A robot's base axis turns 240° each way, more than a fixed pin and block can allow. Its end stop therefore needs a loose piece, which the pin pushes along until it meets a buffer. Design that piece.

- The pin is 12 mm in diameter, on a 74 mm radius. It stands 4.2 mm up from the lower, fixed face.
- The piece travels in an arc-shaped channel in the rotating part above, on the same radius, 24.8 mm wide. From the fixed face to the channel's roof is 12.8 mm.
- A soft buffer at each end of the channel fills the upper 8 mm only. Their faces stand 86.65° either side of the channel's middle, which lies opposite the pin at zero.
- The pin must be stopped at ±242°.
- Impact up to about 6 kN, by estimate. Greased, seldom used, some moisture.
- 400 a year.

Geometry gives the length. The buffer's face is at 180 + 86.65 = 266.65° from zero. Subtract 242° and the pin's half width of 4.65°, and 20° is left for the piece.

It must meet the pin low down and the buffer high up, so it fills nearly the whole height: 12 mm of 12.8. At 24 mm wide, from 62 to 86 mm radius, it has 0.8 mm of play in the channel and can't turn or climb out.

The body is lightly stressed: 6,000 N over 24 × 12 mm is 21 MPa. The pin pushes on the lowest 4.2 mm, 3.9 mm below mid-height, so bending adds 6,000 × 3.9 / (24 × 12² / 6) = 41 MPa. The total of 62 MPa is far below the 200 MPa or so at which 304 yields. The pin's line contact is much harsher and will dent the end after a heavy impact. The piece itself is cheap, but replacing it is not: it is shut in under the rotating part, so the arm must be lifted off its base.

The outline is flat with square ends, so it is laser-cut from 12 mm plate and tumbled to take off the edges. Rolled plate can be nearly 1 mm over size, and there is only 0.8 mm to spare, so plate over 12.4 mm thick is refused or ground down. Stainless 304 doesn't rust fast in its channel if moisture gets in.

The part in FreeCAD (millimetres):

```python
"""J1 stop slider."""

import math
import FreeCAD as App
import Part
from FreeCAD import Vector

END_STOP_R = 74
SLIDER_WIDTH = 24
SLIDER_HALF = 10
SLIDER_T = 12


def polar(r, degrees):
    return Vector(r * math.cos(math.radians(degrees)), r * math.sin(math.radians(degrees)), 0)


def sector(r, start, end, width):
    """A part of a ring, with square ends."""
    inner, outer = r - width / 2, r + width / 2
    middle = (start + end) / 2
    edges = [
        Part.Arc(polar(outer, start), polar(outer, middle), polar(outer, end)).toShape(),
        Part.LineSegment(polar(outer, end), polar(inner, end)).toShape(),
        Part.Arc(polar(inner, end), polar(inner, middle), polar(inner, start)).toShape(),
        Part.LineSegment(polar(inner, start), polar(outer, start)).toShape(),
    ]
    return Part.Face(Part.Wire(edges))


sketch = sector(END_STOP_R, -SLIDER_HALF, SLIDER_HALF, SLIDER_WIDTH)
thickness = SLIDER_T

result = sketch.extrude(Vector(0, 0, thickness))
Part.show(result)
```
